An actuator's titanium output drum holds two bearings, and this part closes its rear end, turns with it and keeps the outer rings in. The drum's end face is the datum. It is 54 mm across, with twelve ribs out to 56.4, 30 degrees apart, each with an M1.6 thread 4.5 deep on a 52 mm circle. The ribs are 6.5 degrees wide, but every third is a lobe of 10, and one of these four lobes reaches 16.25 degrees clockwise from its thread, seen from the front, for a dowel in the drum's front face. The outer rings (47.625 mm outside, 45.6 inside) start 0.4 mm inside the 47.635 mm seat, whose mouth has a 0.3 mm chamfer. A shim at their far end is ground so that they stand 0.02 mm further out until this part is screwed down. A fixed sleeve of 43.2 mm passes through the middle, and its wider foot, 48.8 mm across with a 1.4 mm chamfer, begins 1.8 mm behind the datum. The unit works in vacuum near optics, so the bearings' PFPE grease must stay in without a rubbing seal. The payload can load the bearings with 50 N along the axis. The yearly need is 60.

A plate of 1.2 mm fits in the 1.8 mm of room and leaves 0.6 mm to the fixed foot. It carries a rim 0.4 mm high and 47.595 across, which centres it in the mouth of the bearing seat and, with the shim's 0.02 mm, presses on the outer ring. The rim's straight part is only 0.25 mm high and ends within the seat's chamfer, so the plate can sit 0.07 mm off centre. The rim is 45.6 mm inside, so it stays off the rest of the bearing.

The plate's own bore is smaller, 44 mm. Round the 43.2 mm sleeve that makes a gap of 0.4 mm over a length of 1.2: a labyrinth that slows the grease and adds no friction. With the plate 0.07 mm off centre, 0.33 mm is left at the narrowest place, so nothing rubs.

The gap alone doesn't keep the grease in, for its oil creeps along the metal. The bore and the sleeve therefore need a fluorocarbon barrier film. Long contact with PFPE can dissolve such a film, so no grease may be smeared on it, and a test in vacuum must still show that it holds.

Twelve holes of 1.8 mm take the screws, so the 50 N is only about 4 N each. Their heads, 3 mm across and 1.6 high, reach 2.8 mm behind the datum, beside the fixed foot, whose chamfer leaves them over 0.3 mm. The outside follows the drum's ribs, because the threads are in them. Titanium matches the drum in growth. The ring is turned, fluted and drilled on the end of its bar, and then parted off.

The model, in OpenSCAD:

```openscad
// Bearing retainer.

$fn = 180;

INCH = 25.4;
EDGE = 0.3;  // the rim's lead-in chamfer is half of this
SLIP = 0.03;
M1_6 = [1.6, 0.35, 1.25, 1.8];
DRUM_D = 54;
RIB_D = 56.4;
LOBES = 4;
RIBS = 12;
LOBE_SPAN = 10;
RIB_SPAN = 6.5;
FLUTE_R = 1.6;
DOWEL_LOBE = 3;
DOWEL_OFFSET = 13;
DOWEL_ANGLE = DOWEL_LOBE * 360 / LOBES - DOWEL_OFFSET;
RETAINER_PCD = 52;
MAIN_BEARING = [1.625 * INCH, 1.875 * INCH, 5 / 32 * INCH];  // thin-section angular contact pair
MAIN_OD = MAIN_BEARING[1];
MAIN_OUTER_LAND = 45.6;
RETAINER_T = 1.2;
RETAINER_PILOT_H = 0.4;
RETAINER_BORE = 44;  // its bore is the labyrinth seal
eps = 0.01;

function polar(radius, angle) = radius * [cos(angle), sin(angle)];

module bolt_circle(pcd, count, first = 0) {
    for (k = [0 : count - 1])
        translate(polar(pcd / 2, first + k * 360 / count)) children();
}

// The angle over which a blend of that radius climbs from the root diameter to the outside diameter.
function run_out(outside, root, radius) =
    let (centre = root / 2 + radius)
    acos((pow(centre, 2) + pow(outside / 2, 2) - pow(radius, 2)) / (centre * outside));

// Round-ended slot that follows the root diameter; start, end: the angles of its ends' centres.
module arc_slot(root, radius, start, end, steps = 32) {
    centre = root / 2 + radius;
    span = end - start;
    polygon([
        for (i = [0 : steps]) polar(centre - radius, start + span * i / steps),
        for (i = [1 : steps - 1]) polar(centre, end) + polar(radius, end + 180 - 180 * i / steps),
        for (i = [0 : steps]) polar(centre + radius, end - span * i / steps),
        for (i = [1 : steps - 1]) polar(centre, start) + polar(radius, start - 180 * i / steps)
    ]);
}

// Between the drum's ribs. Every third rib is a lobe, and the lobe with the dowel is wider.
function land_half(k) = (k % (RIBS / LOBES) == 0 ? LOBE_SPAN : RIB_SPAN) / 2;
function land_start(k) =
    let (angle = k * 360 / RIBS)
    angle == DOWEL_ANGLE + DOWEL_OFFSET ? DOWEL_ANGLE - RIB_SPAN / 2 : angle - land_half(k);
function land_end(k) = k * 360 / RIBS + land_half(k);

module drum_outline() {
    blend = run_out(RIB_D, DRUM_D, FLUTE_R);
    difference() {
        circle(d = RIB_D);
        for (k = [0 : RIBS - 1])
            arc_slot(DRUM_D, FLUTE_R, land_end(k) + blend, land_start(k + 1) - blend);
    }
}

module flange() {
    translate([0, 0, -RETAINER_T])
        linear_extrude(RETAINER_T)
            difference() {
                drum_outline();
                circle(d = RETAINER_BORE);
                bolt_circle(RETAINER_PCD, RIBS) circle(d = M1_6[3]);
            }
}

module pilot() {
    r = (MAIN_OD - SLIP) / 2;
    chamfer = EDGE / 2;
    rotate_extrude()
        polygon([
            [MAIN_OUTER_LAND / 2, -eps],
            [r, -eps],
            [r, RETAINER_PILOT_H - chamfer],
            [r - chamfer, RETAINER_PILOT_H],
            [MAIN_OUTER_LAND / 2, RETAINER_PILOT_H]
        ]);
}

union() {
    flange();
    pilot();
}
```
